When a manipulator's forearm reaches either end of its swing, this part on its top meets a rubbery buffer. The forearm is a steel hollow section 100 mm wide with 6 mm walls, and its top face is the datum. The buffers are 40 mm across, centred 28 mm above that face and 240 mm from the elbow's axis. They touch 20 mm to each side of the forearm's centreline. Each takes 50 J in about 20 mm, so the push peaks near 5 kN. A plate passes 55 mm above the forearm. One per machine, 150 a year.

The two struck faces lie 40 mm apart, so a block flame cut from 40 mm S355 plate has them ready as rolled, with no machining. It is welded to the forearm.

It stands 48 mm high, which just covers the buffer's upper edge and leaves 7 mm under the plate above. Along the forearm it is 80 mm long at the foot, for a longer weld on the thin wall, and narrows upward while it still covers the buffer's round face.

The push acts 28 mm up: 5 kN × 28 mm = 140 Nm, which bends the 80 × 40 mm foot by under 7 MPa. Size comes from the buffer and the weld, not from stress. The top corners are rounded to 8 mm.

The model, in FreeCAD:

```python
"""Elbow dog, drawn lying on a struck face: y = 0 is its foot on the forearm's top face, and y points up."""

import FreeCAD as App
import Part
from FreeCAD import Vector

DOG = (80, 48, 40)
ELBOW_STOP_W = 50

length, height, thickness = DOG
outline = Part.makePolygon([
    Vector(-length / 2, 0, 0),
    Vector(length / 2, 0, 0),
    Vector(ELBOW_STOP_W / 2, height, 0),
    Vector(-ELBOW_STOP_W / 2, height, 0),
    Vector(-length / 2, 0, 0),
])
dog = Part.Face(outline).extrude(Vector(0, 0, thickness))

top_corners = [e for e in dog.Edges
               if e.CenterOfMass.y > height - 0.01 and e.BoundBox.ZLength > thickness / 2]
dog = dog.makeFillet(8, top_corners)

result = dog
Part.show(result)
```
